At each end of a router's two guide rails, a part must tie the rail to its post and carry the stop for the moving gantry. Heights are from the rail's middle. The rail is 30 mm wide and 60 mm high, with M8 threads in its end at +15 and -15 mm. The post is a 40 mm square steel tube with its top at -36 mm and a 4 mm cap on that; its outer face is 2 mm beyond the rail's end. The rail must be adjustable by 3 mm in height and sideways, under 23 mm heavy washers. An M4 stop screw sits at +37 mm, and the gantry pushes outward with up to 310 N at +39 mm. The yearly need is 48.

The plate lies flat on the post's outer face and reaches up past the rail. I cut it by laser from 4 mm S235, so that it welds to the post and is painted with it. It is 32 mm wide and 104 mm high, from -60 to +44 mm, which gives 24 mm of overlap on the post.

The two rail holes are 14 mm across. An M8 screw can then move 3 mm any way, and the 23 mm washer still covers the hole by 1.5 mm. The 2 mm gap to the rail is filled with shims, so tightening does not pull the rail lengthwise.

The stop screw passes a 4.5 mm hole. Its push bends the plate about the upper rail screw with 310 x 24 = 7,440 N mm. Across that hole only 18 mm of width remains, so the stress is 155 MPa without counting the washer's help. S235 yields at 235.

The model, in CadQuery:

```python
"""Rail end plate."""

import cadquery as cq

STEEL = 4
RAIL_LOW = 530
RAIL_SET = 3
END_PLATE_LAP = 30
END_PLATE_RISE = 14
RAIL_CELL = 30
RAIL_CELLS = 2
RAIL_W = RAIL_CELL
RAIL_H = RAIL_CELL * RAIL_CELLS
SLOT = RAIL_CELL / 2
RAIL_Z = RAIL_LOW + RAIL_H / 2
CARRIAGE_Z = RAIL_LOW + RAIL_H + 7

t = STEEL

plate = (
    cq.Workplane("XY")
    .center(0, (END_PLATE_RISE - END_PLATE_LAP) / 2)
    .rect(RAIL_W + 2, RAIL_H + END_PLATE_LAP + END_PLATE_RISE)
    .extrude(t)
    .edges("|Z")
    .fillet(2)
)

holes = (
    cq.Workplane("XY")
    .pushPoints([(0, -SLOT), (0, SLOT)])  # the rail is set sideways and in height
    .circle(8 / 2 + RAIL_SET)
    .extrude(t)
    .pushPoints([(0, CARRIAGE_Z - RAIL_Z)])  # buffer
    .circle(4.5 / 2)
    .extrude(t)
)

result = plate.cut(holes)
```
